Taper roller bearings in a pump need 0 to 0.05 mm of end play, set at assembly by packing under the two bearing covers. Each cover has a 118 mm flange and an 85.95 mm spigot, and is held by M8 screws on a 102 mm circle with eight hole positions. The packing must reach 1.2 mm in total in steps of 0.05 mm, with no more than four layers under a cover. Two of these may be fine layers of 0.05 mm, which exist already; the part wanted here is the coarse layer. Fitters should be able to change it with the screws out but the cover still on its spigot. It carries 2.4 kN of thrust and touches oil. Plan for 12,000 pieces a year.

Two fine layers under each cover give 0 to 0.20 mm in all, so the next step has to be 0.25 mm. That is the thickness of the coarse layer. Two of each under both covers add up to 1.2 mm.

A full ring could only go on with the cover off the shaft. I make it half a ring, which slides in from the side once the cover is backed off a little. The halves part between two screws and leave a 2 mm gap, so each keeps four whole holes.

It is pierced and blanked from 304 stainless strip, which won't rust and swell in the joint. The inside is 87 mm, clear of the spigot, and the outside is 117 mm, within the flange. The 9 mm holes leave 3 mm of strip on both sides.

CAD program (CadQuery, mm):

```python
"""Shim. Half a ring, parted between two screws"""

import cadquery as cq

BOSS_D = 118
BOSS_BORE = 86
COVER_PCD = 102
COVER_HOLE_D = 9
SHIM_T = 0.25
SHIM_INSIDE, SHIM_OUTSIDE, SHIM_GAP = BOSS_BORE / 2 + 0.5, BOSS_D / 2 - 0.5, 1
thickness = SHIM_T

half = cq.Workplane("XY", origin=(0, SHIM_GAP, 0)).box(
    BOSS_D, BOSS_D, thickness, centered=(True, False, False)
)

shim = (
    cq.Workplane("XY")
    .circle(SHIM_OUTSIDE)
    .circle(SHIM_INSIDE)
    .polarArray(COVER_PCD / 2, 22.5, 360, 8)
    .circle(COVER_HOLE_D / 2)
    .extrude(thickness)
    .intersect(half)
)

result = shim
```
